- Job: once a turn, lift the tail of a tracked pool cleaner over drain covers and steps, and grip their edges.
- It sits at the outer end of a brush and turns with it at 60 rpm.
- Core: an eight-sided tube, 39.4 mm across flats at the inner end of the seat and 39.1 mm at the outer, corner radius about 2.7 mm.
- Seat along the axis, from the machine's centre plane: 137 mm, where the brush ends, to 153 mm, where the tube ends.
- The track's tread runs at 39.1 mm radius round the same axis.
- The body's arch leaves 54 mm radius.
- Load: 25 N on a dry deck, less in water.
- It must not mark liners or tiles.
- Chlorinated water, 6 to 34 °C; 60,000 a year.

To lift the tail, something must pass the tread, but only for part of each turn, or the track would never grip. So the raised web covers half the circle. It reaches 50 mm radius, 10.9 mm past the tread and 4 mm inside the arch.

TPE bends under load and does not scratch a liner. It is injection moulded and pulls off its core along the axis.

The web is 3 mm thick and would fold alone under 25 N, so 2 mm ribs cross it every 22.5°. Eleven of them reach 47.5 mm. The other five stop level with the tread, so that side rolls without lifting. The ribs' bevelled corners ride up on edges.

The bore is eight-sided and 0.5 mm smaller across flats than the tube. It stretches on and cannot turn.

The part in build123d (millimetres):

```python
"""Brush ring. The soft half ring with ribs at each end of the rear brush; its middle points along +x."""

import math
from build123d import *

TRACK_PITCH = 10.5
FRONT_TEETH = 40
REAR_TEETH = 20
BELT_OUT = 1.5
RIB_HEIGHT = 4.2
FRONT_R, REAR_R = (teeth * TRACK_PITCH / math.tau for teeth in (FRONT_TEETH, REAR_TEETH))
FRONT_Z, REAR_Z = (r + BELT_OUT + RIB_HEIGHT for r in (FRONT_R, REAR_R))
SLEEVE_R = 25.0
FINS = 16
FIN = 2.0
BRUSH_END, RING_END, RING_R, BRUSH_STRETCH = 137.0, 152.0, 50.0, 0.25
TUBE_AF = 42.0
TUBE_START = 3.0


def slope(degrees):
    return math.tan(math.radians(degrees))


def polar(r, radians, z=0.0):
    return Vector(r * math.cos(radians), r * math.sin(radians), z)


def oblong(x, y, length, width, r=0.0):
    return [(x + i * length / 2, y + j * width / 2, r) for i, j in ((-1, -1), (1, -1), (1, 1), (-1, 1))]


def regular(sides, across_flats, r=0.0):
    return [(*tuple(polar(across_flats / 2 / math.cos(math.pi / sides), (k + 0.5) * math.tau / sides))[:2], r) for k in range(sides)]


def outline(corners, at=0.0, inset=0.0, plane=Plane.XY, flowing=False):
    """A sketch through corners (u, v) or (u, v, radius), at a height over the plane.
    inset moves all edges in, or each by its own amount; flowing blends the corners with parabolas, for sculpted lofts."""
    points = [Vector(c[0], c[1], at) for c in corners]
    ways = [(q - p).normalized() for p, q in zip(points, points[1:] + points[:1])]
    hand = math.copysign(1, sum(p.cross(q).Z for p, q in zip(points, points[1:] + points[:1])))
    insets = inset if isinstance(inset, list) else [inset] * len(points)
    bends = []
    for k, corner in enumerate(corners):
        before, after = ways[k - 1], ways[k]
        turn, half = before.cross(after).Z * hand, math.acos(max(-1, min(1, before.dot(after)))) / 2
        tip = points[k] + (after * insets[k - 1] - before * insets[k]) / turn
        if len(corner) > 2 and corner[2]:
            r = max(corner[2] - math.copysign(1, turn) * (insets[k - 1] + insets[k]) / 2, 0.3)
            middle = tip if flowing else tip + (after - before).normalized() * r * (1 / math.cos(half) - 1)
            bends.append([tip - before * r * math.tan(half), middle, tip + after * r * math.tan(half)])
        else:
            bends.append([tip])
    edges = []
    for bend, following in zip(bends, bends[1:] + bends[:1]):
        edges += [(Edge.make_bezier if flowing else Edge.make_three_point_arc)(*bend)] if len(bend) > 1 else []
        edges.append(Edge.make_line(bend[-1], following[0]))
    return plane * Face(Wire(edges))


def rounds(spots, d, start, end, draft=0.0, plane=Plane.XY, mode=Mode.ADD):
    """Bosses or holes of diameter d at start, which narrow toward end by the draft."""
    way, high, align = plane.z_dir * math.copysign(1, end - start), abs(end - start), (Align.CENTER, Align.CENTER, Align.MIN)
    with Locations(*[Plane(plane.from_local_coords((u, v, start)), z_dir=way) for u, v in spots]):
        if draft:
            return Cone(d / 2, d / 2 - high * slope(draft), high, align=align, mode=mode)
        return Cylinder(d / 2, high, align=align, mode=mode)


AXIS = [(0, 0)]


def tube_plan(z, inset=0.0):
    """The brush tube's eight-sided outside, which keys the brush and narrows outward."""
    return outline(regular(8, TUBE_AF, 4), z, inset + (z - TUBE_START) * slope(0.55))


RING_MID = (BRUSH_END + RING_END) / 2

with BuildPart() as ring:
    rounds(AXIS, 2 * SLEEVE_R + 1, BRUSH_END, RING_END)
    revolve(outline(oblong((SLEEVE_R + RING_R) / 2, RING_MID, RING_R - SLEEVE_R, 3, 0.8), plane=Plane.XZ.rotated((0, 0, -90))), Axis.Z, 180)
    for k in range(FINS):
        angle = (k - FINS / 2 + 1) * 360 / FINS
        reach = RING_R - 2.5 if abs(angle) <= 113 else REAR_Z
        rib = [(SLEEVE_R - 1, BRUSH_END), (reach - 6, BRUSH_END), (reach, BRUSH_END + 4), (reach, RING_END - 4), (reach - 6, RING_END), (SLEEVE_R - 1, RING_END)]
        extrude(outline(rib, plane=Plane.XZ.rotated((0, 0, angle))), FIN / 2, both=True)
    loft([tube_plan(BRUSH_END, BRUSH_STRETCH), tube_plan(RING_END, BRUSH_STRETCH)], ruled=True, mode=Mode.SUBTRACT)

result = ring.part
```
